In a robot joint, cables run through a thin steel tube that turns with the output. Its rear end needs guidance in the encoder's plastic cap, and the cables slide over that end.
- Datum: the cap's inner face. The cap is 1.5 mm thick there, with a 45 mm hole.
- The tube is 42 mm outside and 39 mm inside, and ends level with the datum.
- A motor part spins just inside the cap: its recess is 56 mm across, and its 50 mm lip begins 3.6 mm from the datum.
- The tube turns at up to 130°/s, back and forth, without lubrication.
- The part must stay in place even if its fixing to the cap lets go.
- Cables must not meet the tube's edge.
- 1,000 a year, two to an arm.

Slow, dry turning under a light load suits a plain nylon bush, and at 1,000 a year the small ring is moulded.

The bore is 42.2 mm, 0.1 mm clear of the tube all round, with a lead-in for blind assembly. The outside is 44.92 mm and is bonded in the cap's hole.

A flange 47.4 mm across lies inside the cap. It cannot pass the hole outward, and the tube's end stops the bush from going inward, so it stays caught if the bond fails. The flange is 2.8 mm long, which gives the tube its bearing length, and ends 0.8 mm short of the spinning lip.

At the outer end a lip closes in to 38.8 mm, slightly less than the tube's bore, so it covers the steel edge. Its mouth has a 1.4 mm radius for the cables, and 0.5 mm of end play keeps the tube from rubbing on it.

CAD program (CadQuery, mm):

```python
"""Large tube bush. Bears the guard tube's rear end, and lies caught between it and the encoder cap; the harness slides on its rounded lip."""

import cadquery as cq

MOULDED_PLAY = 0.2
BOND = 0.08
LEAD_IN = 0.5

TUBE_WALL = 1.5
BUSH_WALL, BUSH_LIP, BUSH_PLAY, BUSH_FLANGE = 1.5, 1.5, 0.5, 2.8

tube = 42
tube_bore = tube - 2 * TUBE_WALL

bore, seat, lip = (tube + MOULDED_PLAY) / 2, (tube - BOND) / 2 + BUSH_WALL, tube_bore / 2 - 0.1
top = BUSH_PLAY + BUSH_LIP

bush = (
    cq.Workplane("YZ")
    .moveTo(bore + LEAD_IN, -BUSH_FLANGE)
    .lineTo(seat + 1.2, -BUSH_FLANGE)
    .lineTo(seat + 1.25, 0)
    .lineTo(seat, 0)
    .lineTo(seat, top - 0.5)
    .tangentArcPoint((-0.5, 0.5))
    .lineTo(lip + 1.4, top)
    .tangentArcPoint((-1.4, -1.4))
    .lineTo(lip, BUSH_PLAY)
    .lineTo(bore, BUSH_PLAY)
    .lineTo(bore, LEAD_IN - BUSH_FLANGE)
    .close()
    .revolve(360, (0, 0), (0, 1))
)

result = bush
```
